The mouth of a vacuum oven's chamber needs a flat frame. A silicone gasket sits on it, and the atmosphere presses the glass door onto the gasket.

- The chamber's shell is 415 × 345 inside with corner radii of 15, of 3.42 sheet. It meets the back of the frame, gas-tight.
- The gasket's lip seals 14 outside the opening, on a line of 443 × 373. Full vacuum loads it with 0.443 × 0.373 × 101 kPa = 17 kN.
- The gasket clips round the outer edge, reaches 8 in behind the frame, and is renewed yearly without tools.
- The finished chamber slides into its housing from behind, and the frame must pass an opening of 453 × 383 with corner radii of 34.
- Hot walls, up to 265 °C, and vapour.
- 600 a year.

A leak-tight seat should have no joint across it, so the rim is cut in one piece by laser from 4.76 mm 304 stainless, although the middle is lost. Four welded strips would put four seams under the gasket.

The frame is 18 wide, 451 × 381 outside, which leaves 1 all round in the housing's opening. Behind it 14.6 stands out beyond the shell. The gasket grips 8 of that, and 6.6 remains for the weld.

The 17 kN spread over 1632 mm of seal is 10.4 N/mm. Even if all of it acted at the lip, 10.6 outside the shell, the rim would see 10.4 × 10.6 ÷ (4.76² ÷ 6) = 29 MPa.

The opening matches the shell's inside, corner radii of 15 included, so no step collects powder. The outer corners have a radius of 33, which keeps the width even and lets the gasket follow without creasing. The rim is polished and passivated after welding.

The part in build123d (millimetres):

```python
"""Chamber rim."""

from build123d import *

T_HEAVY = 4.76
CHAMBER_WIDTH = 415
CHAMBER_HEIGHT = 345
CHAMBER_RADIUS = 15
RIM_WIDTH = 18
CUT = Mode.SUBTRACT


def slab(width, height, radius, start, end, at=((0, 0),), plane=Plane.XY, mode=Mode.ADD):
    with BuildSketch(plane.offset(start)) as outline:
        with Locations(*at):
            RectangleRounded(width, height, radius) if radius else Rectangle(width, height)
    extrude(outline.sketch, end - start, dir=plane.z_dir, mode=mode)


with BuildPart() as rim:
    slab(CHAMBER_WIDTH + 2 * RIM_WIDTH, CHAMBER_HEIGHT + 2 * RIM_WIDTH, CHAMBER_RADIUS + RIM_WIDTH, -T_HEAVY, 0)
    slab(CHAMBER_WIDTH, CHAMBER_HEIGHT, CHAMBER_RADIUS, -T_HEAVY, 0, mode=CUT)

result = rim.part
```
